One part is to hold a small drone's motor and its rotor shaft side by side, so that their gears mesh. Origin on the rotor axis at the mounting face; propeller toward -z; mm.

- Housing: three 1.1 mm pins at radius 9.7 and 0°, ±108° (the motor is at 180°). The part is clamped there between z 0 and 1.
- Motor: can 8.5 x 20, axis at x -10, front face z -9.7, rear end free. It loses 1.8 W, and its can may reach 95 °C; cooling air flows along it.
- Pinion on the motor: 5 across, from z -10.5.
- Shaft: 2 mm, in two bushes 4 across and 3 long, from z -10.4 and z 0.2.
- Wheel on the shaft: 16.5 across, its sleeve from z -10.9, its teeth from z -11.5.

Thrust of 0.6 N presses the upper bush toward -z; the teeth push with 0.76 N. 400,000 a year.

Gears this small need their 10 mm centre distance held, so the bush tube and motor socket are one moulding, joined by a web. At 95 °C many housing plastics go soft; PA6 with 30% glass stays stiff.

The socket is a closed ring for the first 3.5 mm by the pinion. Above that it opens into three staves, which leaves about two thirds of the can bare to the air. A 1 mm lip stops the motor's front face, with a 5.6 mm hole for the pinion.

Three crush ribs in each seat, just under 0.1 mm proud, grip motor and bushes. Shoulders in the tube stop both bushes, and the upper one takes the thrust.

Three legs, 1 mm thick and 3.2 mm wide with gussets beneath, reach the pins. Their holes are 1.3 mm.

The part in FreeCAD (millimetres):

```python
"""Motor carrier."""

import math
import FreeCAD as App
import Part
from FreeCAD import Vector

PIN_DRAFT = 0.6
WALL = 1.0
PLAY = 0.1


def polar(r, degrees):
    return r * math.cos(math.radians(degrees)), r * math.sin(math.radians(degrees))


MODULE = 0.4
PINION_TEETH = 10
WHEEL_TEETH = 40
MOTOR_X = -MODULE * (PINION_TEETH + WHEEL_TEETH) / 2
MOTOR_D = 8.5
MOTOR_Z = -9.7
CRUSH = 0.1
STAVES, SOCKET_RING, SOCKET_WINDOW = (0, 120, 240), 3.5, 4.6
BUSH_D = 4
BUSH_L = 3
BUSH_ZS = (-10.4, 0.2)
TUBE_D, TUBE_Z, SPIDER_T, SPIDER_W, GUSSET = 5.9, (-10.2, 3), 1.0, 3.2, (8.7, 2.9)
CARRIER_PINS = [polar(9.7, a) for a in (0, 108, -108)]
PIN_D = 1.1

ORIGIN, Z_AXIS = Vector(0, 0, 0), Vector(0, 0, 1)
MOTOR = Vector(MOTOR_X, 0, 0)


def tan(degrees):
    return math.tan(math.radians(degrees))


def polygon(points):
    """A closed wire through the points."""
    return Part.makePolygon(points + points[:1])


def peg(d, root, tip, draft=PIN_DRAFT):
    """A drafted boss or core pin, d across at its tip."""
    length, base, way = abs(tip - root), Vector(0, 0, root), Vector(0, 0, tip - root)
    if draft:
        return Part.makeCone(d / 2 + length * tan(draft), d / 2, length, base, way)
    return Part.makeCylinder(d / 2, length, base, way)


def slab(x, y, root, tip, draft=PIN_DRAFT):
    """A drafted rib or blade, x by y at its tip."""
    more = abs(tip - root) * tan(draft)
    ends = []
    for u, v, z in ((x / 2 + more, y / 2 + more, root), (x / 2, y / 2, tip)):
        ends.append(polygon([Vector(-u, -v, z), Vector(u, -v, z), Vector(u, v, z), Vector(-u, v, z)]))
    return Part.makeLoft(ends, True, True)


def turned(profile):
    """A solid of revolution about z from (radius, z) corners."""
    return Part.Face(polygon([Vector(r, 0, z) for r, z in profile])).revolve(ORIGIN, Z_AXIS, 360)


def crush_ribs(d, floor, full, end):
    """Three ribs in a seat for a part d across: they stand full from its floor, then run out as a lead-in."""
    rib = turned([(0, floor), (0.5, floor), (0.5, full), (0.3, end), (0, end)])
    return [rib.translated(Vector(*polar(d / 2 - CRUSH + 0.5, a), 0)) for a in STAVES]


def socket_windows():
    """They leave a ring by the pinion and three staves, so that air washes two thirds of the motor's can."""
    floor, r = MOTOR_Z + SOCKET_RING, MOTOR_D / 2 + WALL
    reach = peg(2 * r + 0.5, TUBE_Z[1] + 1, floor, 3)
    blade = slab(r + 1, SOCKET_WINDOW, TUBE_Z[1] + 1, floor, 3).translated(Vector(r + 0.5, 0, 0))
    window = reach.common(blade)
    return [window.rotated(ORIGIN, Z_AXIS, a + 60).translated(MOTOR) for a in STAVES]


low, high = TUBE_Z
lip = MOTOR_Z - WALL
parts = []

for x, y in CARRIER_PINS:
    length, angle = math.hypot(x, y), math.degrees(math.atan2(y, x))
    # spider
    leg = Part.makeBox(length, SPIDER_W, SPIDER_T, Vector(0, -SPIDER_W / 2, 0))
    leg = leg.fuse(Part.makeCylinder(SPIDER_W / 2, SPIDER_T, Vector(length, 0, 0)))
    parts.append(leg.rotated(ORIGIN, Z_AXIS, angle))
    # gussets under its legs
    corners = [(TUBE_D / 2 - 0.5, -GUSSET[1]), (GUSSET[0], -0.4), (GUSSET[0], 0), (TUBE_D / 2 - 0.5, 0)]
    gusset = Part.Face(polygon([Vector(u, -WALL / 2, z) for u, z in corners])).extrude(Vector(0, WALL, 0))
    parts.append(gusset.rotated(ORIGIN, Z_AXIS, angle))

# bush tube and motor socket
for x, r, end in ((0, TUBE_D / 2, low), (MOTOR_X, MOTOR_D / 2 + WALL, lip)):
    tube = turned([(0, end), (r, end), (r + 0.12, 0), (r + 0.07, high), (0, high)])
    parts.append(tube.translated(Vector(x, 0, 0)))

# web between them
corners = [(-0.5, low + 0.2), (0.5, low + 0.2), (0.62, 0), (0.57, high - 0.2), (-0.57, high - 0.2), (-0.62, 0)]
web = Part.Face(polygon([Vector(-TUBE_D / 2 + 0.5, y, z) for y, z in corners]))
parts.append(web.extrude(Vector(MOTOR_X + MOTOR_D / 2 + TUBE_D / 2, 0, 0)))

carrier = parts[0].multiFuse(parts[1:]).removeSplitter()

# motor seat with its lead-in and lip
motor_seat = turned([(0, lip - 1), (2.8, lip - 1), (2.8, MOTOR_Z), (MOTOR_D / 2 - 0.02, MOTOR_Z), (MOTOR_D / 2 - 0.02, MOTOR_Z + 2.8),
                     (MOTOR_D / 2 + 0.08, high - 0.4), (MOTOR_D / 2 + 0.35, high), (0, high)])
carrier = carrier.cut(motor_seat.translated(MOTOR))

seat, a, b = BUSH_D / 2 - 0.01, BUSH_ZS[0] + BUSH_L, BUSH_ZS[1]
carrier = carrier.cut(turned([(0, low), (seat + 0.3, low), (seat, low + 0.3), (seat, a), (1.6, a), (1.72, b), (seat, b),
                              (seat, high - 0.3), (seat + 0.3, high), (0, high)]))

ribs = crush_ribs(BUSH_D, a, a - 1.5, low + 0.3) + crush_ribs(BUSH_D, b, b + 1.5, high - 0.3)
ribs += [rib.translated(MOTOR) for rib in crush_ribs(MOTOR_D, MOTOR_Z, MOTOR_Z + 2.5, 0)]
carrier = carrier.multiFuse(ribs).removeSplitter()

for window in socket_windows():
    carrier = carrier.cut(window)
for x, y in CARRIER_PINS:
    carrier = carrier.cut(peg(PIN_D + 2 * PLAY, -1, SPIDER_T + 1, 0).translated(Vector(x, y, 0)))

result = carrier.removeSplitter()
Part.show(result)
```
